Inside a robot's forearm, a hollow shaft brings the drive to the wrist. Your gear sits on its front end and drives a 26-tooth gear (module 1, 20°) at 47 mm centre distance. The same gear must hold the shaft along its axis, with 0.5 mm of float against the front bearing.

Measure forward from the front face of that bearing's inner ring. The shaft's seat is 24.04 mm in diameter, from 0.5 to 12 mm. The mating teeth lie at 4 to 12 mm. The bearing is 25 × 42 × 9 mm, and only its inner ring may be touched. The room is 75 mm across, and another gear begins at 15 mm.

Peak torque 7 Nm, both ways, about 700 rpm, grease. 400 a year.

Two functions share one piece here: teeth for the drive, and a stop for the shaft. The centre distance gives 2 × 47 − 26 = 68 teeth. Their 70 mm tip circle leaves 2.5 mm to the room's wall.

The teeth are 8 mm wide, as wide as their mate's. Peak load is 7 / 0.034 = 206 N, which bends them with about 206 / (8 × 0.42) = 61 MPa. The steel is 16MnCr5, hobbed and then case-hardened against wear. The flanks are ground after hardening, which can distort them by more than the 0.015 mm that the teeth are thinned for backlash.

A hub 3.5 mm long reaches back to within 0.5 mm of the bearing and sets the float. At 30 mm diameter it meets the inner ring and stays clear of the outer one.

The 24 mm bore is ground after hardening and pressed on with 0.04 mm of oversize. Hub and teeth together grip over 10.5 mm, between the chamfers at the bore's two ends. The front face ends flush with the shaft, 3 mm short of the next gear.

The model, in build123d:

```python
"""Centre gear 5. z points forward from the rear face of the teeth, which lies 4 mm ahead of the bearing's front face."""

import math
from collections import namedtuple
from build123d import *

Gear = namedtuple("Gear", "teeth face outer bore module shift", defaults=((), 1, 0))
EDGE = 0.5  # lead-in of seats and shaft ends
LONG_FLOAT = 0.5
SLOT_PLAY = 1
BACKLASH = 0.015


def polar(radius, angle, about=(0, 0)):
    return about[0] + radius * math.cos(math.radians(angle)), about[1] + radius * math.sin(math.radians(angle))


def steps(start, *rows):
    """The steps of a turned piece, each given by its diameter (two for a cone) and its end."""
    return [(d, a, b) for (d, b), a in zip(rows, [start, *(end for _, end in rows)])]


def tip(teeth, module=1, shift=0):
    return module * (teeth + 2 + 2 * shift)


MODULE = 1
CENTRE_TEETH = 68
SPUR_FACE, SPUR_LEVELS, SPUR_FLOOR = 8, (608, 619), 604
FRONT_HUB = SPUR_FLOOR + LONG_FLOAT - SPUR_LEVELS[0]
CENTRE_GEAR_5 = Gear(CENTRE_TEETH, SPUR_FACE, steps(FRONT_HUB, (30, 0), (tip(CENTRE_TEETH), SPUR_FACE)), steps(FRONT_HUB, (24, SPUR_FACE)))
WAYS = {"+X": (1, 0, 0), "-X": (-1, 0, 0), "+Y": (0, 1, 0), "-Y": (0, -1, 0), "+Z": (0, 0, 1), "-Z": (0, 0, -1)}


def point(side, level, spot=(0, 0)):
    """A spot on a side is (y, z), (x, z) or (x, y)."""
    k = "XYZ".index(side[1])
    return (*spot[:k], level, *spot[k:])


def facing(side, level=0, spot=(0, 0), spin=0):
    """The place whose z points to that side."""
    return Plane(point(side, level, spot), (0, 1, 0) if "X" in side else (1, 0, 0), WAYS[side]).location * Rot(0, 0, spin)


def row(link, side, level, spots):
    return [link * facing(side, level, spot) for spot in spots]


DOWN = (Align.CENTER, Align.CENTER, Align.MAX)
CUT = Mode.SUBTRACT


def outline(points, side="+Z", level=0, radius=0):
    """A closed outline on a side; a third number on a point is that corner's own radius."""
    spots, edges, ends = [Vector(point(side, level, p[:2])) for p in points], [], []
    for k, (spot, p) in enumerate(zip(spots, points)):
        r = p[2] if len(p) > 2 else radius
        back, on = (spots[k - 1] - spot).normalized(), (spots[(k + 1) % len(spots)] - spot).normalized()
        half = math.radians(back.get_angle(on)) / 2
        run = r / math.tan(half) if r else 0
        ends.append((spot + back * run, r and spot + (back + on).normalized() * (r / math.sin(half) - r), spot + on * run))
    for (start, middle, end), (following, _, _) in zip(ends, ends[1:] + ends[:1]):
        if isinstance(middle, Vector):
            edges.append(Edge.make_three_point_arc(start, middle, end))
        edges.append(Edge.make_line(end, following))
    return Face(Wire(edges))


def spun(profile, side="+Z", spot=(0, 0), mode=Mode.ADD):
    """A body of revolution through (radius, level) points."""
    place = facing(side, 0, spot)
    revolve(place * outline(profile, "+Y"), Axis(place.position, WAYS[side]), mode=mode)


def cutter(cut):
    """What one machined feature takes away, below z = 0. A negative `cored` leaves a spigot of that diameter."""
    with BuildPart() as room:
        if cut.kind == "face":
            Box(*cut.size, cut.depth, align=DOWN)
        elif cut.kind == "slot":
            along = Plane(facing(cut.side)).to_local_coords(Vector(point(cut.side, 0, cut.along)))
            with BuildSketch():
                SlotCenterToCenter(2 * SLOT_PLAY, cut.size, math.degrees(math.atan2(along.Y, along.X)))
            extrude(amount=-cut.depth)
        else:
            r, lead, inner = cut.size / 2, EDGE * (cut.kind == "seat"), max(-cut.cored / 2, 0)
            profile = [(inner, 0), *([(r + lead, 0)] if lead else []), (r, -lead), (r, -cut.depth)]
            if cut.kind == "tap":
                profile += [(r - cut.pitch / 2, -cut.depth), (r - cut.pitch / 2, -cut.depth - 3 * cut.pitch)]
            spun([*profile, (inner, profile[-1][1])])
    return room.solid()


def machine(cuts):
    """Takes a table of machined features off the piece, kind by kind."""
    for kinds in (("face", "pocket", "bore"), ("seat", "ream", "slot", "tap"), ("drill",)):
        rooms = [(cut, cutter(cut)) for cut in cuts if cut.kind in kinds]
        if rooms:
            add([place * room for cut, room in rooms for place in row(Rot(0, 0, cut.turn), cut.side, cut.level, cut.spots)], mode=CUT)


def contour(rows, inside=False):
    """The (radius, z) points along turned steps, with a chamfer on each edge that stands out."""
    way, points = -1 if inside else 1, []
    radii = [(d[0] / 2, d[1] / 2) if isinstance(d, tuple) else (d / 2, d / 2) for d, _, _ in rows]
    for k, ((first, last), (_, start, end)) in enumerate(zip(radii, rows)):
        rise = way * (first - radii[k - 1][1]) if k else 9
        fall = way * (last - radii[k + 1][0]) if k + 1 < len(rows) else 9
        a, b = (EDGE * (step > EDGE + 0.4 and first == last) for step in (rise, fall))
        points += [(first - way * a, start), (first, start + a), (last, end - b), (last - way * b, end)]
    return [p for p, before in zip(points, [None, *points]) if p != before]


def bore_contour(outer, bore):
    """A blind bore has no chamfer at its floor."""
    points = contour(bore, True)
    if bore[0][1] > outer[0][1]:
        points[:2] = [(bore[0][0] / 2, bore[0][1])]
    if bore[-1][2] < outer[-1][2]:
        points[-2:] = [(bore[-1][0] / 2, bore[-1][2])]
    return points


def turned(outer, *bores):
    """Revolves stepped diameters about z."""
    spun([(0, outer[0][1]), *contour(outer), (0, outer[-1][2])])
    for bore in filter(None, bores):
        spun([(0, bore[0][1]), *bore_contour(outer, bore), (0, bore[-1][2])], mode=CUT)


def flank(module, teeth, shift=0, backlash=BACKLASH):
    """(radius, half the tooth's angle) from the root to the tip of a 20 degree involute."""
    pitch, pressure = module * teeth / 2, math.radians(20)
    base, root, top = pitch * math.cos(pressure), pitch + module * (shift - 1.25), pitch + module * (shift + 1)
    involute = lambda r: math.tan(math.acos(min(base / r, 1))) - math.acos(min(base / r, 1))
    half = (math.pi / 2 + 2 * shift * math.tan(pressure) - backlash) / teeth + involute(pitch)
    low = max(base, root)
    return [(r, math.degrees(half - involute(r))) for r in ([root] if base > root + 0.05 else []) + [low, (low + top) / 2, top]]


def hobbed(teeth, start, end, module=MODULE, shift=0):
    """Cuts the gaps of a spur gear; a tooth points along x."""
    side = [(r, 180 / teeth - a) for r, a in flank(module, teeth, shift)]
    left, right = ([polar(r, way * a) for r, a in side] for way in (1, -1))
    with BuildSketch() as gap:
        with BuildLine():
            for points in (left, right):
                ThreePointArc(*points[-3:])
            Polyline(*left[-3::-1], *right[:-2])
            Polyline(left[-1], polar(side[-1][0] + module, side[-1][1]), polar(side[-1][0] + module, -side[-1][1]), right[-1])
        make_face()
    extrude([Pos(0, 0, start) * Rot(0, 0, (k + 0.5) * 360 / teeth) * gap.face() for k in range(teeth)], end - start, dir=(0, 0, 1), mode=CUT)


gear = CENTRE_GEAR_5
cuts = ()

with BuildPart() as piece:
    turned(gear.outer, gear.bore)
    _, start, end = max(gear.outer)
    hobbed(gear.teeth, max(start, end - gear.face), end, gear.module, gear.shift)
    machine(cuts)

result = piece.part
```
